- On the outside of a truck turbocharger, a steel crank journal turns in a bronze bush. Road salt would eat the steel first. This piece must corrode in its place.
- Datum: the journal's end face, 13.9 mm across, with an M8 thread in its centre, 18 mm deep.
- Held by an M8 x 20 flange screw, flange 17 mm across, secured with thread locker. At least 12 mm of thread must engage.
- It needs bare metal contact with the journal.
- The link's eye, 26 mm across, ends 6 mm behind the datum. Beyond the face there is free space.
- Swings with the crank by 17.6 degrees; no other load.
- Replaceable with one spanner.
- 20,000 a year.

Zinc gives itself up before steel does, so the piece is plain zinc, left bare, on a steel sleeve. Die casting round the sleeve makes it complete in one shot; it is only tumbled afterwards.

It is a disc 25 mm across and 5 mm thick, about 15 g, of which 12 g is zinc. That brings it out almost to the edge of the link's eye, so the salt water that wets the joint wets the zinc too.

At 5 mm thick it leaves 15 mm of the screw in the journal. The hole is the sleeve's, 9 mm straight through, and clears the M8 screw. The rim has slight draft for the die. Its outer edge is rounded outward to a 1 mm radius; a hollow arc there leaves two sharp corners.

The sleeve bears on the journal's end, and this is the electrical contact. Zinc creeps under a screw, so with a plain zinc disc the tension does not last. Thread locker keeps the screw from turning, but it does not press the zinc on the journal, and the contact can be lost. So a sleeve of bare C45 steel is cast in, 9 mm inside, 13 mm outside and 5 mm long. It stands 0.1 mm proud of the zinc at both ends. The screw clamps steel on steel, and the contact stays tight.

A groove round the sleeve's middle, 2 mm wide and 0.3 mm deep, holds the zinc. It leaves 57 mm² of steel. A fully tightened 8.8 screw pulls with about 17 kN, which makes 300 MPa there; C45 bears 340 MPa. The model draws sleeve and zinc as one solid, without the groove between them.

The model, in OpenSCAD:

```openscad
// Anode.

$fn = 96;

ANODE_D = 25;
ANODE_T = 5;
SLEEVE_IN = 9;  // steel, cast in
SLEEVE_OUT = 13;
BACK = 0.1;  // the zinc stays clear of the journal and the screw
FRONT = ANODE_T - 0.1;

// convex quarter arc of radius 1 around the outer rim
rim = [
    for (a = [0 : 360 / $fn : 90])
        [ANODE_D / 2 - 1.1 + cos(a), FRONT - 1 + sin(a)]
];

// sleeve and zinc in one outline; the sleeve's ends stand proud
rotate([0, 90, 0])
    rotate_extrude()
        polygon(concat(
            [
                [SLEEVE_IN / 2, 0],
                [SLEEVE_OUT / 2, 0],
                [SLEEVE_OUT / 2, BACK],
                [ANODE_D / 2, BACK]
            ],
            rim,
            [
                [SLEEVE_OUT / 2, FRONT],
                [SLEEVE_OUT / 2, ANODE_T],
                [SLEEVE_IN / 2, ANODE_T]
            ]
        ));
```
